- What it does: closes the nose of a robot's wrist, keeps its oil in round the tool spindle, and clamps the spindle's bearings.
- Datum: the nose's flat iron face, x = 0, with x outward along the spindle.
- Bearings: a loose ring, 41 mm inside and 46.8 mm outside, ends level with the face and must be pressed inward.
- Spindle: 28 mm across up to x = 16, where the turning tool flange begins, 63 mm across and one piece with it. A standard 28 × 40 × 7 mm lip seal runs on it.
- Pull: 20 kg of tool and work, taken threefold for acceleration, about 590 N. The bevel gear that turns the spindle thrusts outward too, with about 600 N at its peak of 36 N m. Together that is about 1,190 N.
- When the wrist tilts, this part swings between two cheeks 66 mm apart.
- It also carries the fixed mark for the spindle's zero position.
- Outside: coolant mist and chips. 1,500 a year.

The cap is a 62 mm square block, 14 mm thick. That leaves 2 mm to each cheek and 2 mm to the turning flange.

It is ductile iron, which is stiff and expands like the nose it sits on. It is sand cast from a flat-backed pattern, since all its sides draw one way. The back is milled flat to seal and to press on the ring.

A single 40 mm bore runs right through for the lip seal. As it is smaller than the ring's 41 mm hole, the cap's face covers the whole ring and clamps it.

Four M4 screws sit in the corners, 25.5 mm off centre each way, where their heads just pass the flange's rim, with 1 mm to spare. They share the pull at about 300 N each. Their heads are sunk 4 mm, level with the front, so that nothing can touch the flange. A 3 mm drilled dot on one side is the zero mark.

CAD program (CadQuery, mm):

```python
"""Nose cap. It is drawn in its place in the wrist: the nose's face is x = -58, and outward is -x."""

from math import radians, tan
import cadquery as cq


def zero_mark(x, y, level):
    """A drilled dot. Two face each other across each joint when it stands at zero, and the turn counts are set by them."""
    r, depth = 1.5, 3
    point = r / tan(radians(JIG_POINT / 2))
    return (
        cq.Workplane("XZ", origin=(x, y, level))
        .polyline([(0, 0), (r, 0), (r, -depth), (0, -depth - point)])
        .close()
        .revolve(360, (0, 0), (0, 1))
    )


STOCK, DRAFT, LEAD_IN = 3, 2, 0.5
CLEAR = {4: 4.5}
JIG_POINT = 118  # degrees
TILT_NOSE = 58
CAP_END = 72
NOSE_CAP_MARK = zero_mark(-TILT_NOSE - 7, 0, 31.5)
NOSE_SQUARE = cq.Sketch().rect(62, 62).vertices().fillet(6)
CAP_SCREWS = [(25.5, 25.5), (-25.5, 25.5), (25.5, -25.5), (-25.5, -25.5)]


def nose_cap_casting():
    back = cq.Plane(origin=(STOCK - TILT_NOSE, 0, 0), xDir=(0, 1, 0), normal=(-1, 0, 0))
    return (
        cq.Workplane(back)
        .placeSketch(NOSE_SQUARE)
        .extrude(CAP_END - TILT_NOSE + STOCK, taper=DRAFT)
        .faces("<X")
        .edges()
        .fillet(3)
    )


nose = cq.Workplane("YZ", origin=(-TILT_NOSE, 0, 0))

# face
cap = nose_cap_casting().cut(nose.rect(82, 82).extrude(STOCK + 0.5))

# seat
cap = (
    cap.cut(nose.circle(20).extrude(-16))
    .faces(">X")
    .edges(cq.selectors.RadiusNthSelector(-1))
    .chamfer(LEAD_IN)
)

# drill and spot
cap = cap.cut(nose.pushPoints(CAP_SCREWS).circle(CLEAR[4] / 2).extrude(-11))
cap = cap.cut(
    cq.Workplane("YZ", origin=(-TILT_NOSE - 10, 0, 0))
    .pushPoints(CAP_SCREWS)
    .circle(7)
    .extrude(-5)
)

result = cap.cut(NOSE_CAP_MARK)
```
